This is the main member of a raised beam along which a robot arm travels. The arm always reaches out to the front.

- Two legs carry it from below, 320 mm in from each end, on pads 480 mm along the beam and 320 mm across.
- Two 100 mm square rail tubes, 4,000 mm long, lie along its top, with their outer faces 400 mm apart. Plates close both ends flush with the tubes.
- An energy chain lies between the tubes. Its end bracket needs two M6 screws in the top, 1,585 mm from the left end, 10 mm in front of the centre line and 50 mm behind it.
- Load: 430 kg anywhere between the legs, with a steady 3.5 kN m tipping moment. A tool 2.05 m out may sink no more than 1 mm from the beam's own bending and twist.
- 12 needed a year.

Twist decides this piece. The 1 mm is measured 2.05 m out, so half a milliradian would use it all up. A closed section is the answer: slit the same box along its length and it would twist nearly 800 times as far.

I use S355 hollow section, 400 x 200 x 8 mm, sawn to 4,000 mm. The width matches the rail tubes, so they sit over its side walls. Between legs 3,360 mm apart, 3.5 kN m twists it 0.24 mrad, which is 0.5 mm at the tool. The 430 kg at mid-span bend it by another 0.24 mm. Together that is about 0.75 mm, without counting the tubes.

The only machining is the two M6 threads for the chain's bracket. They go straight through the 8 mm wall, which gives more than one diameter of thread. They are tapped after welding, so heat can't spoil them.

The part in CadQuery (millimetres):

```python
"""Beam box."""

import cadquery as cq

BEAM_START, BEAM_LENGTH = -3000, 4000
BOX_W, BOX_H, BOX_WALL, CORNER = 400, 200, 8, 16
CHAIN_Y = 20
CHAIN_SCREWS = 60
CHAIN_FIXED_X = -1400
CHAIN_TAB = 30
CHAIN_THREAD = 6


def rounded_bar(w, h, r):
    return cq.Workplane("YZ").rect(w, h).extrude(BEAM_LENGTH).edges("|X").fillet(r)


box = rounded_bar(BOX_W, BOX_H, CORNER).cut(
    rounded_bar(BOX_W - 2 * BOX_WALL, BOX_H - 2 * BOX_WALL, CORNER - BOX_WALL)
)

# Tapped holes through the top wall
chain_x = CHAIN_FIXED_X - CHAIN_TAB / 2 - BEAM_START
box = (
    box.copyWorkplane(cq.Workplane("XY", origin=(chain_x, CHAIN_Y, BOX_H / 2)))
    .pushPoints([(0, -CHAIN_SCREWS / 2), (0, CHAIN_SCREWS / 2)])
    .hole(CHAIN_THREAD, BOX_WALL)
)

result = box
```
